Please design the drive-end flange of a servo motor. It carries the front bearing and bolts the motor to the machine. Take z rearward from the mounting face.

Machine side: a 95 j6 pilot, 3 high, and four M8 bolts on a 115 mm circle, put in from behind on 15 mm washers. Nothing but the pilot may stand proud. The outline is 100 mm square.

Motor side: the housing starts at z = 18 with a 95 mm bore, 8 deep, to be sealed. Its eight M4 threads are at (±45, ±29) and (±29, ±45); the screws go in from the front. The coils' ends reach forward to z = 21.8, between 32 and 41 mm from the axis, and must stay clear of the metal.

Bearing: 47 outside, at z = 10 to 24, sliding as the motor warms. A wave spring fills z = 8 to 10 in front of it. A 20 x 35 shaft seal must be able to bottom at z = 6.

The bearing brings 864 N sideways, and the joint carries 38 N m. Splash-proof; 5,000 a year.

Pockets, ribs and a bearing boss in one piece, 5,000 times a year, point to die casting in A380. Pilot, spigot, bearing seat and joint faces are then turned.

The web is only 3 mm thick. Four ribs tie the bearing's boss, with its 4 mm wall, to the spigot, and a hollow between them keeps the casting from being a thick block.

The seat is 47.02 mm, so the bearing's ring can slide. An O-ring in a groove there stops the ring from creeping round. A lip at z = 8 backs the spring, and in front of it is a 35 mm seat for the seal. A 20 x 35 seal is 7 wide and needs about 6 mm of straight bore; a seat that began at the web's face, z = 2, would give it 3.5. So a collar round the seat, 41 mm outside, carries the bore forward to z = -1, which leaves 6.5 behind the chamfer; that is inside the pilot and still 2 mm behind its front.

Each M4 head lies in a pocket 6 deep, 2 mm below the mounting face. The M8 washers get seats at z = 7.5, flat for 15.2 mm. The spigot is 94.96 by 7 and has its own O-ring groove.

The part in build123d (millimetres):

```python
"""Front flange."""

from math import cos, radians, sin, tan
from build123d import *

FRAME = 100
HALF = FRAME / 2
FLANGE_R, FLANGE_T = 8, 10
FRONT_SEAM = 18
PILOT_D, PILOT_H = 95, 3  # IEC 60072 FF115 pilot, j6
MOUNT_CIRCLE, MOUNT_HOLE = 115, 9
BOLT_SEAT_D, BOLT_SEAT_Z, BOLT_SEAT_R = 16, 7.5, 0.2  # flat for an ISO 4762 M8 on its ISO 7092 washer of 15
DISH_D, DISH_LEDGE, DISH_Z = 82, 1.2, 2
SEAL_SEAT_D, SEAL_SEAT_Z, LIP_D, LIP_Z = 35, 6, 30, 8  # seat for a DIN 3760 20 x 35 seal, empty in this version
SEAL_COLLAR_D, SEAL_COLLAR_Z = 41, -1  # carries the seat forward, as the seal is 7 wide
RELIEF_EDGE, RELIEF_WALL, RELIEF_FOOT = 34, 32.3, 38.7  # the corner relief clears the mounting bolts
LOBE_R, RELIEF_R = 3, 5
SCREW_NEAR, SCREW_FAR = 29, 45
POCKET_W, POCKET_Z = 9, 6
STOCK = 0.6  # on machined faces
FLANGE_DRAFT = 1.1
SEAT_DRAFT = 2.5
POCKET_DRAFT = 3
DISH_DRAFT = 6
WEB = 3
RIB = 3.5
CAST_R = 1.5
BOSS_WALL = 4  # round the bearing
SPIGOT_D, SPIGOT_H, SPIGOT_WALL, SPIGOT_PLAY = 95, 7, 2.5, 0.04
LEAD_IN, BREAK = 0.8, 0.5
CORD_GROOVE_W = 2
CORD_GROOVE_H = 1.2
CORD_LAND = 1.5
M4_CLEAR = 4.5
FRONT_BEARING = (20, 47, 14, 28.6)
FRONT_BEARING_Z = 10
FRONT_SHOULDER = FRONT_BEARING_Z + FRONT_BEARING[2]
SEAT_SLIDE = 0.02
CREEP_RING_Z = FRONT_BEARING_Z + FRONT_BEARING[2] / 2  # an O-ring keeps the floating ring from creeping in its seat


def polar(r, angle):
    return r * cos(radians(angle)), r * sin(radians(angle))


def four(x, y):
    return [(x, y), (-x, y), (-x, -y), (x, -y)]


def all_quarters(corners):
    """An outline, anticlockwise, from its corners (x, y, radius) in the first quarter."""
    return [(x * u, y * v, r) for u, v in four(1, 1) for x, y, r in corners[::u * v]]


REAR_SCREWS = four(SCREW_FAR, SCREW_NEAR)
FRONT_SCREWS = REAR_SCREWS + four(SCREW_NEAR, SCREW_FAR)
MOUNT_HOLES = four(*polar(MOUNT_CIRCLE / 2, 45))
RELIEF = [(HALF, RELIEF_EDGE, LOBE_R), (RELIEF_FOOT, RELIEF_WALL, RELIEF_R), (RELIEF_WALL, RELIEF_FOOT, RELIEF_R), (RELIEF_EDGE, HALF, LOBE_R)]
BODY_OUTLINE = all_quarters(RELIEF)


def rounded_polygon(corners):
    """A face from corners (x, y) or (x, y, radius)."""
    with BuildSketch(mode=Mode.PRIVATE) as sketch:
        with BuildLine():
            Polyline(*[c[:2] for c in corners], close=True)
        make_face()
        for x, y, radius in (c for c in corners if len(c) == 3):
            fillet(sketch.vertices().sort_by_distance((x, y, 0))[0], radius)
    face = sketch.sketch.face()
    return face if face.normal_at().Z > 0 else -face


def section(contour):
    """A turned contour as a face to revolve about Z."""
    return Plane.XZ * rounded_polygon(contour)


def lean(height, draft):
    return height * tan(radians(draft))


def drafted(outline, start, end, angle, radius=0):
    """A prism along Z that has the outline at start and narrows toward end, where its edges may be rounded."""
    with BuildPart(mode=Mode.PRIVATE) as prism:
        extrude(Plane.XY.offset(start) * outline, abs(end - start), dir=(0, 0, end - start))
        draft(prism.faces().filter_by(Axis.Z, reverse=True), Plane((0, 0, start), z_dir=(0, 0, end - start)), angle)
        if radius:
            fillet(prism.edges().filter_by_position(Axis.Z, end - 0.01, end + 0.01), radius)
    return prism.part


def spigot(z, way):
    """From the tip to the root of a spigot that stands on the face at z and enters the housing."""
    r, tip = (SPIGOT_D - SPIGOT_PLAY) / 2, z + way * SPIGOT_H
    return [(r - BREAK, tip), (r, tip - way * BREAK), (r, z)]


def cord_z(z, way):
    return z + way * (CORD_LAND + CORD_GROOVE_W / 2)


def ring_groove(r, z, depth=CORD_GROOVE_H, width=CORD_GROOVE_W):
    """A groove about z, from its root round to its root. In a bore the depth is negative."""
    return [(r - depth, z - width / 2), (r, z - width / 2), (r, z + width / 2), (r - depth, z + width / 2)]


def cord_groove(z, way):
    """The O-ring's groove in that spigot."""
    return ring_groove(SPIGOT_D / 2, cord_z(z, way))


RIM_R = SPIGOT_D / 2 - SPIGOT_WALL
OUTSIDE = FRAME * 0.75  # a radius beyond the corners
UP, DOWN = (Align.CENTER, Align.CENTER, Align.MIN), (Align.CENTER, Align.CENTER, Align.MAX)
FRONT_SEAT_R = (FRONT_BEARING[1] + SEAT_SLIDE) / 2
PILOT_CONTOUR = [(PILOT_D / 2 - BREAK, -PILOT_H), (PILOT_D / 2, BREAK - PILOT_H), (PILOT_D / 2, 0)]
DISH_CONTOUR = [(DISH_D / 2, -PILOT_H), (DISH_D / 2, 0), (DISH_D / 2 - DISH_LEDGE - 1, 0)]
SEAL_CONTOUR = [(SEAL_SEAT_D / 2 + BREAK, SEAL_COLLAR_Z), (SEAL_SEAT_D / 2, SEAL_COLLAR_Z + BREAK), (SEAL_SEAT_D / 2, SEAL_SEAT_Z), (LIP_D / 2, SEAL_SEAT_Z)]
FRONT_SEAT_CONTOUR = [(FRONT_SEAT_R + LEAD_IN, FRONT_SHOULDER), (FRONT_SEAT_R, FRONT_SHOULDER - LEAD_IN), (FRONT_SEAT_R, LIP_Z), (LIP_D / 2, LIP_Z), (LIP_D / 2, SEAL_SEAT_Z)]
CREEP_GROOVE = ring_groove(FRONT_SEAT_R, CREEP_RING_Z, -CORD_GROOVE_H)
FLANGE_RIBS, FLANGE_RIB_Z, LOBE_CORE, LOBE_CORE_D, LOBE_CORE_L = 4, 15, (46.2, 21.4), 3.8, 12
FLANGE_OUTLINE = [(x, y, FLANGE_R) for x, y in four(HALF, HALF)]


def flange_casting():
    """The flange as it leaves the die, which parts at the mounting face."""
    web, face, seam, tip = DISH_Z + WEB, -PILOT_H - STOCK, FRONT_SEAM + STOCK, FRONT_SEAM + SPIGOT_H + STOCK
    pilot, rim, boss, dish = PILOT_D / 2 + STOCK, SPIGOT_D / 2 + STOCK, FRONT_SEAT_R + BOSS_WALL, DISH_D / 2 - DISH_LEDGE
    collar, seal, lip, seat = SEAL_COLLAR_D / 2, SEAL_SEAT_D / 2 - STOCK, LIP_D / 2 - STOCK, FRONT_SEAT_R - STOCK / 2
    deep, shallow = lean(tip - web, SEAT_DRAFT), lean(WEB, DISH_DRAFT)
    with BuildPart(mode=Mode.PRIVATE) as casting:
        add(drafted(rounded_polygon(FLANGE_OUTLINE), -STOCK, FLANGE_T, FLANGE_DRAFT))
        add(drafted(rounded_polygon(BODY_OUTLINE), -STOCK, seam, FLANGE_DRAFT))
        revolve(section([(0, face), (pilot, face), (pilot + lean(PILOT_H, POCKET_DRAFT), -STOCK), (0, -STOCK)]), Axis.Z)
        # Spigot, and the ribbed hollow round the bearing's boss
        revolve(section([(0, seam), (rim + lean(SPIGOT_H, SEAT_DRAFT), seam), (rim, tip), (RIM_R, tip), (RIM_R, FRONT_SHOULDER), (0, FRONT_SHOULDER)]), Axis.Z)
        revolve(section([(boss, FRONT_SHOULDER), (boss + deep, web, CAST_R), (RIM_R - deep, web, 1), (RIM_R + 0.05, tip + 1)]), Axis.Z, mode=Mode.SUBTRACT)
        with BuildSketch(Plane.XY.offset(web - 1)):
            with PolarLocations((boss + RIM_R) / 2, FLANGE_RIBS):
                Rectangle(RIM_R - boss + 2, RIB)
        extrude(amount=FLANGE_RIB_Z - web + 1, taper=POCKET_DRAFT)
        # Dish and cored bores
        revolve(section([(0, face), (dish + lean(DISH_Z - face, DISH_DRAFT), face), (dish, DISH_Z, CAST_R),
                         (collar + lean(DISH_Z - SEAL_COLLAR_Z, DISH_DRAFT), DISH_Z, CAST_R), (collar, SEAL_COLLAR_Z), (seal, SEAL_COLLAR_Z), (seal - shallow, SEAL_SEAT_Z - STOCK, 1),
                         (lip, SEAL_SEAT_Z - STOCK), (lip - shallow, LIP_Z + STOCK), (seat - lean(FRONT_SHOULDER - LIP_Z, SEAT_DRAFT), LIP_Z + STOCK, 1),
                         (seat, FRONT_SHOULDER), (0, FRONT_SHOULDER)]), Axis.Z, mode=Mode.SUBTRACT)
        # Screw pockets, open to the edge
        with BuildSketch(Plane.XY.offset(-STOCK)):
            for x, y in FRONT_SCREWS:
                out = Vector(x, 0) if abs(x) > abs(y) else Vector(0, y)
                with Locations(Vector(x, y) + out.normalized() * POCKET_W / 2):
                    SlotCenterToCenter(POCKET_W, POCKET_W, rotation=0 if out.X else 90)
        extrude(amount=POCKET_Z + STOCK, taper=POCKET_DRAFT, mode=Mode.SUBTRACT)
        with BuildSketch(Plane.XY.offset(-STOCK)):
            with Locations(*MOUNT_HOLES):
                Circle((MOUNT_HOLE - STOCK) / 2)
        extrude(amount=FLANGE_T + STOCK, taper=SEAT_DRAFT, mode=Mode.SUBTRACT)
        # Cored from behind: the bolts' seats, the screw holes, and a pin into the thick place beside each
        with Locations(*MOUNT_HOLES):
            add(drafted(Face(Wire.make_circle(BOLT_SEAT_D / 2)), seam, BOLT_SEAT_Z, FLANGE_DRAFT, BOLT_SEAT_R), mode=Mode.SUBTRACT)
        with Locations(*[(x, y, POCKET_Z) for x, y in FRONT_SCREWS]):
            Cone(M4_CLEAR / 2 - 0.1, M4_CLEAR / 2 + lean(seam - POCKET_Z, 2), seam - POCKET_Z, align=UP, mode=Mode.SUBTRACT)
        with Locations(*[(x, y, seam) for x, y in four(*LOBE_CORE) + four(*LOBE_CORE[::-1])]):
            Cone(LOBE_CORE_D / 2 - lean(LOBE_CORE_L, SEAT_DRAFT), LOBE_CORE_D / 2, LOBE_CORE_L, align=DOWN, mode=Mode.SUBTRACT)
    return casting.part


front, back = -PILOT_H - 1, FRONT_SEAM + SPIGOT_H + 1
with BuildPart() as flange:
    add(flange_casting())
    # Mounting side
    revolve(section([*PILOT_CONTOUR, (OUTSIDE, 0), (OUTSIDE, front), (DISH_CONTOUR[-1][0], front), *DISH_CONTOUR[::-1]]), Axis.Z, mode=Mode.SUBTRACT)
    revolve(section([(0, SEAL_COLLAR_Z), *SEAL_CONTOUR, (0, SEAL_SEAT_Z)]), Axis.Z, mode=Mode.SUBTRACT)
    # Housing side
    revolve(section([(0, FRONT_SHOULDER), *FRONT_SEAT_CONTOUR, (0, SEAL_SEAT_Z)]), Axis.Z, mode=Mode.SUBTRACT)
    inside = RIM_R - 1
    revolve(section([(inside, back), (inside, FRONT_SEAM + SPIGOT_H), *spigot(FRONT_SEAM, 1), (OUTSIDE, FRONT_SEAM), (OUTSIDE, back)]), Axis.Z, mode=Mode.SUBTRACT)
    revolve(section(cord_groove(FRONT_SEAM, 1)), Axis.Z, mode=Mode.SUBTRACT)
    revolve(section(CREEP_GROOVE), Axis.Z, mode=Mode.SUBTRACT)
    with Locations(*MOUNT_HOLES):
        Hole(MOUNT_HOLE / 2)
    with Locations(*FRONT_SCREWS):
        Hole(M4_CLEAR / 2)

result = flange.part
```
